This is the upper half of a drone's hollow rear left arm; it carries the motor and meets a lower half fixed to the fuselage. From the middle of the motor's seat, with x forward, y outward and z up, the arm's outline is an ellipse of 34 x 13.9 mm at (26.6, -67.5, 4.0) and 23 x 9.4 mm at (-1, 0, -10.5), both leaning 30 degrees nose-up, and the halves part along its foremost and rearmost lines, where 2 mm screws come from below at (16, -52) and (0, 7.8) and a light strip 36 x 2 mm lies in the trailing edge. A lamp is glued to the rear of the round pod under the motor, and its leads pass through the pod's wall at about (-14, 0, -10). The motor's 3 mm base, over a 2.28 mm plate, has a 10 mm spigot that reaches 1 mm into the seat, four M2 threads on a 16 mm circle and three wires at y -9; it pulls with 10.4 N, and in a hard landing the plate adds 45 N upward, 88.3 mm out from the motor's axis. Yearly need: 3,000, for damp pipes.

The landing load sets the seat. It tips the motor with 45 x 88.3 = 3,970 N mm, which can pull about 250 N on one screw if the base's rim gives no help. The seat is therefore 2.8 mm thick, while the other walls are 1.4 mm. More would cost thread: an M2 x 8 screw has 8 - 2.8 - 2.28 = 2.92 mm left for the 3 mm base.

Glass-filled nylon is stiff enough for these thin walls, and as an open half shell the arm is moulded without a long core.

Round the spigot's hole lie four 2.2 mm screw holes and a 7.6 x 4 mm slot for the wires. Two bosses with 1.6 mm pilot holes take the screws from below and reach 0.8 mm past the seam, so they also locate the lower half. A rebate along the leading edge takes that half's tongue, and the trailing edge is cut out for the light strip. The seam is bonded as well.

The model, in CadQuery:

```python
"""Rear left arm."""

import math
import cadquery as cq

GLUE = 0.1
MOTOR_X, MOTOR_Y, REAR_POD_Z = 72.5, 99, -0.5
LEAN = 30  # battery, deck and arm chords point nose-up, and lie level in fast flight
DRAFT, SHUT_OFF = 1, 3.2  # steel that shuts on steel leans further than the walls
PILOT_D = 1.6
CLEAR_D = 2.2
BOSS_D = 4.4
ROOT_Y, REAR_ROOT = 31.5, (-38, 26)
ROOT_CHORD, TIP_CHORD, ARM_FULL, ARM_WALL, ROOT_END = 34, 23, 0.41, 1.4, 28.6
REAR_TIP = (-1, -10.5)
POD_R, POD_H, POD_TOP = 14, 19.5, 2.8  # the top bears the plate's moment in a hard landing, and keeps the motor's screws short of the winding
SHELL_SCREW, POD_SCREW_Y, SHELL_SPIGOT, TONGUE = (-4.3, 47), 7.8, 0.8, (1.1, 2, 1)  # what locates and clamps an arm's shells
STRIP_L, STRIP_W, STRIP_T, STRIP_Y = 36, 3, 2, -36
SPIGOT_D = 10
BOLT_R = 8
VENT_R = 9.5


def sin(a):
    return math.sin(math.radians(a))


def cos(a):
    return math.cos(math.radians(a))


def tan(a):
    return math.tan(math.radians(a))


def peg(a, b, d, draft=0.0):
    """A round feature from a to b, d across at a, that narrows toward b by its draft."""
    a, b = cq.Vector(a), cq.Vector(b)
    length = (b - a).Length
    if draft:
        solid = cq.Solid.makeCone(d / 2, d / 2 - length * tan(draft), length, a, b - a)
    else:
        solid = cq.Solid.makeCylinder(d / 2, length, a, b - a)
    return cq.Workplane(obj=solid)


def wing_station(y):
    """Middle and half chord of a left arm, y from the aircraft's middle, about its motor's seat."""
    (u, w), (x, z) = REAR_ROOT, REAR_TIP
    pod = cq.Vector(-MOTOR_X, MOTOR_Y, REAR_POD_Z)
    root = cq.Vector(u * cos(LEAN) - w * sin(LEAN), ROOT_Y, u * sin(LEAN) + w * cos(LEAN))
    tip, share = cq.Vector(x, 0, z), (MOTOR_Y - y) / (MOTOR_Y - ROOT_Y)
    return tip + (root - pod - tip) * share, (TIP_CHORD + (ROOT_CHORD - TIP_CHORD) * share) / 2


def wing(start, end, inset=0.0):
    sections = []
    for y in (start, end):
        middle, half = wing_station(y)
        section = cq.Workplane("XZ", origin=middle.toTuple()).ellipse(
            half - 1.25 * inset, half * ARM_FULL - inset, rotation_angle=LEAN
        )
        sections.append(section.val())
    return cq.Workplane(obj=cq.Solid.makeLoft(sections))


SEAM_REACH = math.hypot(cos(LEAN), ARM_FULL * sin(LEAN))
SEAM_SLOPE = (1 - ARM_FULL ** 2) * sin(LEAN) * cos(LEAN) / SEAM_REACH ** 2
ACROSS = cq.Vector(1, 0, SEAM_SLOPE)


def arm_seam():
    """The plane in which an arm's shells meet: through its foremost and rearmost lines."""
    tip, root = wing_station(MOTOR_Y)[0], wing_station(ROOT_Y)[0]
    return cq.Plane(origin=tip, xDir=ACROSS, normal=ACROSS.cross(tip - root))


def strip_plane():
    """The light strip's place in the trailing edge."""
    edge = []
    for k in (0, 1):
        middle, half = wing_station(MOTOR_Y + STRIP_Y + k)
        edge.append(middle - ACROSS * (half * SEAM_REACH))
    return cq.Plane(origin=edge[0], xDir=edge[1] - edge[0], normal=arm_seam().zDir)


def pod_body(inset=0.0):
    top = -POD_TOP if inset > 0 else 0
    return peg((0, 0, top), (0, 0, -POD_H - 2), 2 * (POD_R - inset), -DRAFT)


def lamp_notch():
    """The way for the lamp's leads through the pod's wall."""
    top, height, half = -4, 16, 3.5
    lean = height * tan(SHUT_OFF)
    return (
        cq.Workplane("YZ", origin=(-POD_R, 0, 0))
        .polyline([(-half, top - height), (half, top - height), (half - lean, top), (lean - half, top)])
        .close()
        .extrude(2.5, both=True)
    )


def motor_seat_holes():
    """For the motor's spigot, its four screws and its wires."""
    return (
        cq.Workplane("XY")
        .circle(SPIGOT_D / 2 + 0.05)
        .polarArray(BOLT_R, 45, 360, 4)
        .circle(CLEAR_D / 2)
        .pushPoints([(0, -VENT_R + 0.5)])
        .slot2D(7.6, 4)
        .extrude(-POD_TOP - 0.5)
    )


def shell_screws():
    """Where the two screws that clamp an arm's shells, at the root and in the pod, cross the seam."""
    root = wing_station(SHELL_SCREW[1])[0]
    seam = arm_seam()
    o, n = seam.origin, seam.zDir
    return [
        cq.Vector(x, y, o.z - (n.x * (x - o.x) + n.y * (y - o.y)) / n.z)
        for x, y in ((root.x + SHELL_SCREW[0], root.y), (0, POD_SCREW_Y))
    ]


def seam_tongue(play=0.0):
    """It stands on the lower shell along the leading edge; with play, it is the upper shell's rebate."""
    near, far, high = TONGUE
    near, far = near - play / 2, far + 5 * play
    corners = []
    for y, backs in ((ROOT_Y + 4 - play, (near, far)), (MOTOR_Y - POD_R - 3 + play, (far, near))):
        middle, half = wing_station(y)
        for back in backs:
            corners.append(middle + ACROSS * (half * SEAM_REACH - back) - cq.Vector(0, 0, 1.6))
    face = cq.Face.makeFromWires(cq.Wire.makePolygon(corners, close=True))
    return cq.Workplane(obj=cq.Solid.extrudeLinear(face, cq.Vector(0, 0, 1.6 + high + play)))


def arm_shell():
    """The upper shell of a left arm. The shop's moulds can't draw a core along the swept span, so each arm is two shells, tongued, screwed and bonded"""
    part = (
        wing(ROOT_END, MOTOR_Y - 1)
        .union(pod_body())
        .cut(wing(ROOT_END - 1, MOTOR_Y - 2, ARM_WALL))
        .cut(pod_body(ARM_WALL))
        .intersect(cq.Workplane(arm_seam()).rect(300, 300).extrude(100))
    )
    strip = (
        cq.Workplane(strip_plane())
        .rect(STRIP_L + GLUE, 2 * STRIP_W + 2)
        .extrude((STRIP_T + GLUE) / 2, both=True)
    )
    part = part.cut(strip)
    rooms = (wing(ROOT_END, MOTOR_Y - 2, ARM_WALL / 3), pod_body(ARM_WALL / 3))
    for at, room in zip(shell_screws(), rooms):
        foot = at - cq.Vector(0, 0, SHELL_SPIGOT)
        part = part.union(peg(foot, at + cq.Vector(0, 0, 14), BOSS_D, -DRAFT).intersect(room))
        part = part.cut(peg(foot, at + cq.Vector(0, 0, 5), PILOT_D))
    return part.cut(motor_seat_holes()).cut(lamp_notch()).cut(seam_tongue(GLUE))


result = arm_shell()
```
